A thin water tank clips under the tail of a floor robot; this is its upper part. Datum: robot's middle, z from the floor, y forward.

- Robot's underside: z 15, edge radius 156.5; free behind y −63.3. Locating holes 6.3 mm at (±100, −90).
- Floor plate, ABS: top at z 3.8, same outline, watertight joint; drips at y −118, x −54 to 54.
- Air port at (−44, −111): silicone seal, flange 13 x 1.9 mm, shank 9.5; valve flange 6.4 mm, seated 4.8 mm below the top, body 4 mm.
- Filler at (52, −108): stopper with the same flange and shank; its tab reaches 15 mm toward −x and needs nail room.
- Two latches, 35.3 degrees behind the axle: button 19.5 mm wide, 2.6 mm travel inward; stem 8.8 mm wide; spring seat at radius 133; hook at 138 to 142.
- At least 50 ml, visible; 20 mbar.
- 60,000 a year.

Latches need openings at the edge, so the water is kept apart from them. An inner wall encloses a chamber of 150 x 46 mm with 20 mm corners. Between roof and floor plate it is 9.4 mm high and holds about 60 ml. Everything outside it stays dry.

The part is a smoked, see-through ABS moulding, open below, with 1.8 mm walls. ABS also lets the floor plate be welded on ultrasonically, along both the chamber wall and the outer wall. At 20 mbar the roof sees about 1 MPa over its 46 mm span.

Stepped wells take the seal and the stopper. Their 9 mm bores squeeze the 9.5 mm shanks, and 13.4 mm recesses sink the flanges. A 2 mm deep bed beside the filler gives a fingernail room under the tab.

Each latch has a guide channel, 9.4 mm wide, that ends in its spring's seat. Two 6 mm pegs locate the tank under the robot.

The model, in build123d:

```python
"""Tank top."""

import math
from build123d import *

WALL, THIN = 2, 1.8
DRAFT, LEAST_DRAFT, SHUT_OFF = 0.7, 0.6, 3.5  # the last where steel shuts on steel
COVE = 0.9
PLAY = 0.2
SIDES = (1, -1)  # right, left
FLOOR_Z = 15
BODY_R = 156.5
TANK_Y = -65
TANK_Z = 2
PULL_TAB = 12  # of the fill plug
CHAMBER, CHAMBER_Y, CHAMBER_CORNER = (150, 46), -115, 20  # 60 ml
PORT_AT = (-44, -111)
FILL_AT = (52, -108)
TANK_PEG = (100, -90)
VALVE, VALVE_SEAT = (6.4, 0.8, 4, 6), 4.8  # duckbill: flange, its thickness, body, length; its seat under the tank's top
LATCH_ANGLE, LATCH_W = -35.3, 19.5
LATCH_TRAVEL, HOOK_R, HOOK_W, LATCH_SEAT_R = 2.6, 138, 9, 133
CUT = Mode.SUBTRACT


def polar(r, angle, centre=(0, 0)):
    return centre[0] + r * math.cos(math.radians(angle)), centre[1] + r * math.sin(math.radians(angle))


def both(points):
    """Places on the right, and their twins on the left."""
    return [(side * x, y) for side in SIDES for x, y in points]


def pair(*solids):
    """Features on the right, and their twins on the left."""
    return [*solids, *(solid.mirror(Plane.YZ) for solid in solids)]


def outline(corners):
    """A face through corners (x, y) or (x, y, radius)."""
    with BuildSketch() as sketch:
        add(Face(Wire.make_polygon([c[:2] for c in corners])))
        for radius in {c[2] for c in corners if c[2:] and c[2]}:
            spots = [Vector(c[:2]) for c in corners if c[2:] and c[2] == radius]
            fillet([v for v in sketch.vertices() if any((Vector(v) - s).length < 1e-4 for s in spots)], radius)
    return sketch.face()


def rect(x0, x1, y0, y1, radius=0):
    return outline([(x0, y0, radius), (x1, y0, radius), (x1, y1, radius), (x0, y1, radius)])


def plate(size, at=(0, 0), radius=0, grow=0):
    """A rectangle by its size and middle."""
    x, y = size[0] / 2 + grow, size[1] / 2 + grow
    return rect(at[0] - x, at[0] + x, at[1] - y, at[1] + y, radius)


def disc(radius, at=(0, 0)):
    return Face(Wire.make_circle(radius, Plane(origin=(*at, 0))))


def segment(radius, y0, y1, at=(0, 0)):
    """The part of a disc between two values of y."""
    return (disc(radius, at) & rect(-400, 400, y0, y1)).face()


def grown(face, by):
    return Face(face.outer_wire().offset_2d(by, Kind.INTERSECTION))


def belt(a, ra, b, rb):
    """The outline round two circles."""
    way = math.degrees(math.atan2(b[1] - a[1], b[0] - a[0]))
    spread = math.degrees(math.acos((ra - rb) / math.dist(a, b)))
    p, q, r, s = polar(ra, way + spread, a), polar(ra, way - spread, a), polar(rb, way - spread, b), polar(rb, way + spread, b)
    return Face(Wire([Edge.make_three_point_arc(p, polar(ra, way + 180, a), q), Edge.make_line(q, r),
                      Edge.make_three_point_arc(r, polar(rb, way, b), s), Edge.make_line(s, p)]))


def slab(face, z0, z1, lean=DRAFT):
    """The face extruded from z0 to z1; its sides draw in by lean degrees on the way."""
    solid = Solid.extrude(Pos(0, 0, z0) * face, (0, 0, z1 - z0))
    if not lean:
        return solid
    sides = [f for f in solid.faces() if abs(f.normal_at().Z) < 0.5]
    return solid.draft(sides, Plane((0, 0, z0), z_dir=(0, 0, math.copysign(1, z1 - z0))), lean)


def spun(profile, at=(0, 0)):
    """A profile of (r, z) corners revolved about an upright axis."""
    return Pos(*at) * Solid.revolve(Plane.XZ * outline(profile), 360, Axis.Z)


def peg(at, d, z0, z1, lean=DRAFT):
    """A round boss or core pin, d across at z0."""
    return spun([(0, z0), (d / 2, z0), (d / 2 - abs(z1 - z0) * math.tan(math.radians(lean)), z1), (0, z1)], at)


def roots(shape, z, way):
    """The inside corners where walls stand on a floor at that height (way 1) or hang from a roof (way -1)."""
    floors = [face for face in shape.faces().filter_by(Plane.XY) if abs(face.center().Z - z) < 1e-4 and face.normal_at().Z * way > 0]
    walls = {edge: face for face in shape.faces() if (face.center().Z - z) * way > 0.01 for edge in face.edges()}
    return [edge for floor in floors for edge in floor.edges() if edge in walls and abs(walls[edge].normal_at(edge @ 0.5).Z) < 0.5]


def tank_outline(grow=0):
    with BuildSketch() as sketch:
        add(segment(BODY_R + grow, -200, TANK_Y + grow))
        fillet([v for v in sketch.vertices() if v.Y > TANK_Y - 10], 3 + grow if grow > -2 else 1)
    return sketch.face()


def at_latches(*solids):
    return pair(*(Rot(0, 0, LATCH_ANGLE) * solid for solid in solids))


def chamber_outline(grow=0):
    return plate(CHAMBER, (0, CHAMBER_Y), CHAMBER_CORNER + grow, grow)


def latch_mouth():
    """Where a latch's guide opens into the room of its button."""
    notch = BODY_R - THIN - LATCH_TRAVEL
    return slab(plate((2.4, HOOK_W + 2 * PLAY), (notch, 0)), FLOOR_Z - THIN, TANK_Z + THIN, -SHUT_OFF)


low, under, notch = TANK_Z + THIN, FLOOR_Z - THIN, BODY_R - THIN - LATCH_TRAVEL
half, channel, valve = LATCH_W / 2 + 0.3, HOOK_W / 2 + PLAY, FLOOR_Z - VALVE_SEAT
with BuildPart() as tank:
    add(slab(tank_outline(), low, FLOOR_Z))
    fillet(tank.edges().group_by(Axis.Z)[-1], 0.8)
    add(slab(tank_outline(-THIN), low, under), mode=CUT)
    # Wall of the water chamber, stiffening ribs, guides of the latches, and the wells of plug and port
    add([slab((chamber_outline(THIN) - chamber_outline()).face(), under, low), *pair(slab(rect(50, 51.6, CHAMBER_Y + CHAMBER[1] / 2 + 0.8, TANK_Y - 1), under, low)),
         slab(rect(-0.8, 0.8, CHAMBER_Y + CHAMBER[1] / 2 + 0.8, TANK_Y - 1), under, low)])
    add(at_latches(slab(rect(notch - THIN, BODY_R, -half - THIN, half + THIN), under, low) & slab(disc(BODY_R - 1), low, under, 0),
                   slab(rect(LATCH_SEAT_R - THIN, notch - 1, -channel - THIN, channel + THIN), under, low)))
    fillet(roots(tank.part, under, -1), COVE)
    add([*(peg(at, 17, under, under - WALL, 0) for at in (PORT_AT, FILL_AT)),
         peg(PORT_AT, 12.6, under - WALL, valve - 1.5), *(peg(at, 6, FLOOR_Z, FLOOR_Z + 4, 2) for at in both([TANK_PEG]))])
    add([*(spun([(0, z), (4.5, z), (4.5, FLOOR_Z - WALL), (6.7, FLOOR_Z - WALL), (6.7, FLOOR_Z), (0, FLOOR_Z)], at)
           for at, z in ((PORT_AT, valve), (FILL_AT, under - WALL))),
         peg(PORT_AT, VALVE[2] + PLAY, valve - 1.5, valve, 0),
         *(peg(at, 3, under, FLOOR_Z + 2.5, 2) for at in both([TANK_PEG]))], mode=CUT)
    nail = belt(FILL_AT, 3.6, (FILL_AT[0] - PULL_TAB - 4, FILL_AT[1]), 4)  # bed of the plug's tab, with room for a fingernail
    add(slab((grown(nail, THIN) - disc(7.5, FILL_AT)).face(), under, under - WALL, 0))
    add(slab(nail, FLOOR_Z, FLOOR_Z - WALL, 0), mode=CUT)
    # Rooms of the latches
    add(at_latches(slab(rect(notch, BODY_R + 2, -half, half), low, FLOOR_Z, -DRAFT), latch_mouth(),
                   slab(rect(LATCH_SEAT_R, notch, -channel, channel), low, under, LEAST_DRAFT),
                   slab(rect(HOOK_R - LATCH_TRAVEL - 0.4, HOOK_R + 2.2, -channel + 0.1, channel - 0.1), under, FLOOR_Z, 0)), mode=CUT)

result = tank.part
```
